This shaft turns an air flap through 90° and back, a few times a day, in damp air with peroxide traces. Positions are from the middle of the flap, along the axis.

- Two plain bushes, bore 12 mm, run from 99 to 108 on each side. Their inner ends are flanges.
- The flap is a 2 mm sheet, 197 wide. Its underside lies 2 mm above the axis, and it has holes for M4 screws at 0 and 70 to each side.
- The actuator's hub sits on the left, from 125 to 189. Its bore is 12 with a flat 4.5 from the axis, on the same side as the flap.
- On the right there is free room out to 120.

Torque is 5 N m at most. 120 a year.

Bright h9 stainless bar of 12 mm already fits the bushes and the hub, so only the flats and three threads need machining. Both flats face the same way, which makes it one set-up.

The flap's bed is milled 2 mm above the axis and leaves 8 mm of metal. That gives the M4 screws full thread. The bed is 197.6 long, so it ends just inside the bush flanges and the shaft is fully round where it turns. The flap itself, between those flanges, keeps the shaft from wandering.

The hub's flat lies 4.5 from the axis and is 68 long, a little more than the hub. Overall the bar is 302 long, 3 past the right bush and 2 past the hub.

The bed is the weak section. Taken as a 10 × 8 bar, 5 N m gives about 35 MPa in shear, low enough to allow for the screw holes.

CAD program (FreeCAD, mm):

```python
"""Flap shaft."""

import FreeCAD as App
import Part
from FreeCAD import Vector

SHEET = 2
FLAP_BED = 2
FLAP_HALF = 98.5
FLAP_SCREW_X = (-70, 0, 70)
SHAFT_D = 12
SHAFT_ENDS = (-191, 111)
DRIVE_FLAT = 4.5
DRIVE_FLAT_L = 68
FLAP_SCREWS = [Vector(x, 0, FLAP_BED + SHEET) for x in FLAP_SCREW_X]


def pierce(piece, screws, d, depth=10):
    """Holes under the screws, in a piece."""
    holes = [
        Part.makeCylinder(d / 2, depth + 2, screw + Vector(0, 0, 2), Vector(0, 0, -1))
        for screw in screws
    ]
    return piece.cut(holes)


shaft = Part.makeCylinder(
    SHAFT_D / 2,
    SHAFT_ENDS[1] - SHAFT_ENDS[0],
    Vector(SHAFT_ENDS[0], 0, 0),
    Vector(1, 0, 0),
)

# bed of the flap
bed_l = 2 * FLAP_HALF + 0.6
shaft = shaft.cut(
    Part.makeBox(bed_l, SHAFT_D, SHAFT_D, Vector(-bed_l / 2, -SHAFT_D / 2, FLAP_BED))
)

# flat for the actuator's hub
shaft = shaft.cut(
    Part.makeBox(
        2 * DRIVE_FLAT_L,
        SHAFT_D,
        SHAFT_D,
        Vector(SHAFT_ENDS[0] - DRIVE_FLAT_L, -SHAFT_D / 2, DRIVE_FLAT),
    )
)

shaft = pierce(shaft, FLAP_SCREWS, 4, SHAFT_D)

result = shaft.removeSplitter()
Part.show(result)
```
